- One of the two outer legs of a three-phase transformer core. It carries one coil's flux: 4 V a turn at 60 Hz, below 1.6 T, with low loss and hum.
- Datum: the leg's centre.
- Yokes above and below: inner faces 332 apart, each 85 high, running in from one side only and ending flush with the leg's outer edge. Their strips will be cut to match the joint chosen here.
- Coil tube: bore 87 wide and 132.7 deep, lowered over the leg from above. Strips 5.6 to 7.1 thick are then driven in at front and back to wedge it.
- Clamps press each corner joint together with 10 kN. The core is varnished and baked as one.
- 4,000 a year.

Flux sets the section. Below 1.6 T, with 96% of the stack being iron, the leg needs 4 / (4.44 × 60 × 1.6 × 0.96) = 0.0098 m². A leg 85 wide and 120 deep gives 0.0102 m² and 1.53 T. It leaves 1 mm at each side of the tube, and 6.35 at front and back, the middle of the wedge range.

The material is grain-oriented steel, which is good only along its grain. Each strip therefore runs the leg's full length and meets the yoke at a 45° mitre, where the flux turns. The inner edge is nominally 332 long and the outer 502.

A joint in one plane would be an air gap through the whole stack. So the strips come in five lengths, running on by -6 to +6 mm at each end, in 250 packets of two 0.23 mm sheets that step to and fro. Tips beyond 502 are cropped flush with the yokes.

Low loss and hum need packets this thin. Each step overlaps the next by only 3 mm, so flux that steps round a packet's gap needs 1.53 × 0.46 / 3 = 0.23 T there. Packets of 6 mm would need 1.53 × 0.96 × 6 / 3 = 2.9 T, and the steel saturates at about 2.0: much of the flux would have to cross the gaps. The yokes need the same packets, in the same order.

The part in FreeCAD (millimetres):

```python
"""Core outer leg."""

import FreeCAD as App
import Part
from FreeCAD import Vector

LEG_W, STACK, WINDOW_H = 85, 120, 332  # 1.53 T
CORE_H = WINDOW_H + 2 * LEG_W
LAP_STEPS = (-6, -3, 0, 3, 6)  # how far the strips of a leg run on past the mitre
LAPS = 25 * (LAP_STEPS + LAP_STEPS[::-1])  # to and fro through the stack
PACKET = STACK / len(LAPS)  # two sheets of 0.23, at 96% iron


def outer_leg_strip(lap):
    x, z = LEG_W / 2, WINDOW_H / 2 + lap
    if lap <= 0:
        return [(-x, -z), (x, -z - LEG_W), (x, z + LEG_W), (-x, z)]
    # the tips that would stand out of the core are cut off square
    top = CORE_H / 2
    return [(-x, -z), (x - lap, -top), (x, -top), (x, top), (x - lap, top), (-x, z)]


packets = []
for k, lap in enumerate(LAPS):
    y = STACK / 2 - k * PACKET
    points = [Vector(x, y, z) for x, z in outer_leg_strip(lap)]
    profile = Part.Face(Part.makePolygon(points + points[:1]))
    packets.append(profile.extrude(Vector(0, -PACKET, 0)))

result = packets[0].multiFuse(packets[1:]).removeSplitter()
Part.show(result)
```
